A camera mount stands on four columns, each made of two identical posts end to end. This is one post.

- Length 25.4 mm, so that a pair sets the plate 50.8 mm above the deck.
- Datum: either end face. An M3 screw enters one end by up to 10 mm, from the plate above or the deck below. A threaded M3 stud, 16 mm long, joins the pair at the other end and must hold at least 6 mm in each.
- The column must insulate plate from deck.
- A hand's push puts up to 32 N sideways and 80 N lengthwise on a column. Both its ends are held, so the bending is greatest there and nil at the joint.
- Room: 12 mm across.
- Outdoors, dry. 800 a year.

Insulation rules out metal, so the post is turned from PA6 rod 6.35 mm across. Both ends are alike. One program serves each end, and a post can't be fitted upside down.

The end of the column is the weakest place, where the M3 hole takes the middle out. There 32 N × 25.4 mm / 24 mm³ gives 34 MPa, and the lengthwise load adds 80 N / 24.6 mm² = 3 MPa, against about 45 for moist nylon.

The core is drilled right through, but each thread is only 10 mm deep. If the 16 mm stud runs fully into one post, 6 mm still stands out for the other, which is two diameters. It also stays at least 5 mm from the screw at the far end, so no metal path forms. The rims have 0.15 mm chamfers.

The part in build123d (millimetres):

```python
"""Leg. Half a leg: a round standoff, tapped from both ends."""

from build123d import *

INCH = 25.4
ON_BASE = (Align.CENTER, Align.CENTER, Align.MIN)
M3 = 3
M3_CORE = 2.5
LEG_D, LEG_L, LEG_EDGE = INCH / 4, INCH, 0.15
LEG_THREAD = 10

with BuildPart() as leg:
    Cylinder(LEG_D / 2, LEG_L, align=ON_BASE)
    chamfer(leg.edges().filter_by(GeomType.CIRCLE), LEG_EDGE)
    Hole(M3_CORE / 2)
    with Locations(Plane.XY.offset(LEG_L), -Plane.XY):
        Hole(M3 / 2, LEG_THREAD)

result = leg.part
```
